At each end of a truck's spring stack we need a part that holds the end of a 25 mm polyurethane spring, keeps it from spreading, and passes the load on to the casting or the kingpin's nut (14.29 mm across flats). The kingpin is 9.525 mm.

It has a second job: it is the steering's end stop. Measured along the kingpin from the steering axis, the spring's end must rest at 17.8 mm and the back of your part at 20.3 mm. The swinging carrier's flat face lies 7 mm from that axis. It has to swing at least 25 degrees, and be stopped before 33, as a wheel reaches the deck at 34. The casting leaves room for 30 mm across. Landings bring 3.8 kN along the kingpin. Road spray; 800 a year; no press dies.

Without dies, a cupped washer is turned from bar. I use free-cutting steel 11SMnPb30, tumbled and zinc plated against the spray.

The floor is 2.5 mm thick, which fills the space between spring and seat. The recess is 25.4 mm across and 2 mm deep, close enough round the 25 mm spring to centre it and stop its end from spreading. The bore is 9.8 mm.

The rim sets the stop. At 28 mm across, its edge is 14 mm from the kingpin's centre and 15.8 mm from the steering axis. The carrier's face meets it where 15.8 cos a - 14 sin a = 7 mm, at 29 degrees, inside the window. The outer edge of the back has a 1 mm chamfer.

The part in CadQuery (millimetres):

```python
"""Cup washer. Its back is at z = 0, 20.3 mm from the steering axis, and its recess opens along +z, toward that axis."""

import cadquery as cq

WASHER_D, WASHER_T, WASHER_LIP, WASHER_BORE, WASHER_RECESS, WASHER_CHAMFER = 28, 2.5, 2, 9.8, 25.4, 1

result = (
    cq.Workplane("XY")
    .circle(WASHER_D / 2)
    .extrude(WASHER_T + WASHER_LIP)
    .faces("<Z")
    .edges()
    .chamfer(WASHER_CHAMFER)
    .faces(">Z")
    .workplane()
    .cboreHole(WASHER_BORE, WASHER_RECESS, WASHER_LIP)
)
```
